- Hangs a soft cat teaser on a ring and lets the owner swap it by hand.
- Ring: soft plastic, 2.9 mm thick, 14.5 mm inside. The clip must swing freely on it.
- Teaser: its bound root is a plug, ⌀6.5 and 8.5 mm long, fixed in the clip for good.
- Datum: the mouth where the root goes in. The whole clip stays within 25 mm of it and within ⌀10.
- A cat tugs with 5 N and chews, so there must be no sharp edges and no loose parts.
- Needed: 400,000 a year.

A separate spring gate would be a loose part, so the clip is one nylon moulding: a cup for the root and a split eye for the ring. PA6 is tough when chewed and springs back.

The cup is 8.8 mm across with a tapered bore, 8.6 mm deep, into which the root is bonded. The eye is 6.2 mm wide inside, so the ring's wire swings freely. Its split is 2 mm, against 2.9 mm of wire. The soft ring has to be squeezed through, and does not fall out. Flares of 24 degrees a side lead it in.

The eye's band is 1.25 × 2.4 mm at its sides. A 5 N tug acts 3.7 mm from the unsplit side, which gives 18.5 N mm and, with the pull itself, about 35 MPa there, within what PA6 bears. That counts the rounding of the eye's edges, 0.4 mm along its outside, its opening and its split. Left sharp, the split's inner lips would be 66-degree edges in a cat's mouth, and miss the brief. So the lips are also rounded by 0.5 mm across the band, and stand 2 mm apart at their closest. The cup has a flat roof 0.5 mm below the opening, and both its rims are rounded by 0.5 mm; shoulders that sloped up beside the opening would bring more sharp edges, against the opening and the cup's wall.

The mould parts in the plane of the eye, and a slide forms the cup. The clip is 22 mm long.

CAD program (build123d, mm):

```python
"""Teaser clip."""

import math
from functools import cache
from build123d import *

DRAFT = 0.6  # degrees
CLIP_D, CLIP_CUP_L = 8.8, 10
CLIP_BORE_D, CLIP_BORE_L = 6.6, 8.6
EYE_L, EYE_T, EYE_W = 12, 1.3, 2.4
EYE_GAP, EYE_LEAD = 2, 24  # the split, and the angle of each side of its mouth
RIM_R, EDGE_R, LIP_R = 0.5, 0.4, 0.5  # rounds for a cat that chews: the cup's rims, the eye's edges, the split's lips
GAP_AT = CLIP_CUP_L + 5.7
SLOPE = math.tan(math.radians(DRAFT))
BASE = (Align.CENTER, Align.CENTER, Align.MIN)


def post(x, y, d, tip, root):
    """A round boss or core pin, d across at its tip, that grows toward its root by the draft."""
    with BuildPart() as boss:
        with Locations(Plane((x, y, tip), z_dir=(0, 0, root - tip))):
            Cone(d / 2, d / 2 + abs(root - tip) * SLOPE, abs(root - tip), align=BASE)
    return boss.part


@cache
def make_teaser_clip():
    """A cup for the teaser's root, with a split eye. The cup's mouth lies on z = 0, the eye in the xz plane."""
    length, lead = EYE_L + CLIP_D / 2, math.radians(EYE_LEAD)
    lip = EYE_GAP / 2 - LIP_R * (math.tan(lead) + 1 / math.cos(lead) - 1)  # once rounded, the lips stand EYE_GAP apart
    throat, mouth = lip - math.tan(lead), lip + 2 * math.tan(lead)
    with BuildPart() as clip:
        Cylinder(CLIP_D / 2, CLIP_CUP_L - EDGE_R - 0.1, align=BASE)  # ends below the rounded edge of the eye's opening
        fillet(clip.edges().filter_by(GeomType.CIRCLE), RIM_R)
        with BuildSketch(Plane.XZ) as outline:
            with Locations((0, CLIP_CUP_L + EYE_L - length / 2)):
                SlotOverall(length, CLIP_D - 0.1, rotation=90)
            with Locations((0, CLIP_CUP_L + (EYE_L - EYE_T) / 2)):
                SlotOverall(EYE_L - EYE_T, CLIP_D - 2 * EYE_T, rotation=90, mode=Mode.SUBTRACT)
            with Locations((CLIP_D / 2 - EYE_T, GAP_AT)):
                Polygon((-1, -throat), (2, -mouth), (2, mouth), (-1, throat), align=None, mode=Mode.SUBTRACT)
            fillet([v for v in outline.vertices() if v.X > 0 and abs(v.Y - GAP_AT) < mouth], LIP_R)
        eye = extrude(amount=EYE_W / 2, both=True, mode=Mode.PRIVATE)
        add(eye.fillet(EDGE_R, [e for e in eye.edges() if abs(e.center().Y) > EYE_W / 2 - 0.01]))
        add(post(0, 0, CLIP_BORE_D - 0.1, CLIP_BORE_L, 0), mode=Mode.SUBTRACT)
    return clip.part


result = make_teaser_clip()
```
